- Outlet of a drone's pesticide tank, through which all the liquid leaves. It is to be joined to the tank for good, without a gasket.
- Datum: the tank's flat seat, 52 mm across, facing down; z away from the tank.
- The tank is HDPE with a 3 mm wall and a 32 mm hole in the seat.
- A removable cap screws on from below. Its female thread, 36 mm with 2 mm pitch, runs from z = 5 to 13.6. Its floor is at z = 18.6 and holds a flat ring, 36 × 29 × 2 mm, to be squeezed by about 0.4 mm.
- A strainer 25.8 mm in diameter slides in from below; its 28.4 mm flange, 1.6 mm thick, is clamped by the cap.
- Pressure 0.1 bar; some pull from a 12 mm hose.
- 300 a year.

A joint without a gasket means a weld, and HDPE welds soundly only to HDPE, so the neck is of the same plastic as the tank. It is round, so it can be spun against the tank until the faces melt. At this number it is turned from hollow bar.

A 48 mm flange, 3.5 mm thick, lies on the 52 mm seat and gives the weld a broad ring. A 31.8 mm spigot centres it in the hole and is 2.5 mm long, so that it does not stand up inside and hold back the last liquid. Spinning melts away about 0.5 mm: with a 3 mm flange and a spigot as long as the wall, the neck would sink in, and the spigot would stand up by as much. So 0.5 mm of the flange, on its tank side, is stock for the weld. Once this has melted, the spigot ends level with the inside of the 3 mm wall, and the neck lies at the heights given here.

The 26 mm bore lets the strainer slide with 0.2 mm of play. The neck ends at z = 17, which leaves 1.6 mm to the cap's floor: the ring is squeezed by 0.4 mm and the strainer's flange is held. The 36 × 2 mm thread runs from z = 7 to the end. Behind it a 33 mm relief lets the tool run out, with 3.5 mm of wall left.

The part in build123d (millimetres):

```python
"""Sump neck."""

from build123d import *

TANK_WALL = 3
SUMP_SEAT = 52
SUMP_HOLE = 32


def outline(points, plane=Plane.XY):
    """A closed sketch through (u, v) or (u, v, corner radius)."""
    with BuildSketch(plane) as sketch:
        with BuildLine():
            Polyline(*[p[:2] for p in points], close=True)
        make_face()
        for p in points:
            if len(p) > 2 and p[2]:
                fillet(sketch.vertices().sort_by_distance((*p[:2], 0))[0], p[2])
    return sketch.sketch


def about_z(points):
    """The half section through (z, radius), to revolve about z."""
    return outline([(p[1], p[0], *p[2:]) for p in points], Plane.XZ)


NECK_FLANGE = 3
WELD_STOCK = 0.5  # more flange on the tank's side, which spinning melts away; z = 0 is the seat once the neck is welded
SUMP_THREAD, SUMP_PITCH, SUMP_BORE, SUMP_TOP = 36, 2, 26, 17


def neck_turning(hole, seat, thread, pitch, inside, top):
    """A threaded neck with a flange and a spigot, spin-welded into the tank."""
    r, relief = thread / 2, thread / 2 - 0.75 * pitch
    return [(top, inside / 2), (top, r - pitch / 2), (top - pitch / 2, r), (NECK_FLANGE + 4, r), (NECK_FLANGE + 4, relief), (NECK_FLANGE, relief), (NECK_FLANGE, seat / 2 - 2),
            (-WELD_STOCK, seat / 2 - 2), (-WELD_STOCK, hole / 2 - 0.1), (-TANK_WALL, hole / 2 - 0.1), (-TANK_WALL, inside / 2)]


SUMP_NECK = neck_turning(SUMP_HOLE, SUMP_SEAT, SUMP_THREAD, SUMP_PITCH, SUMP_BORE, SUMP_TOP)

with BuildPart() as neck:
    revolve(about_z(SUMP_NECK), Axis.Z)

result = neck.part
```
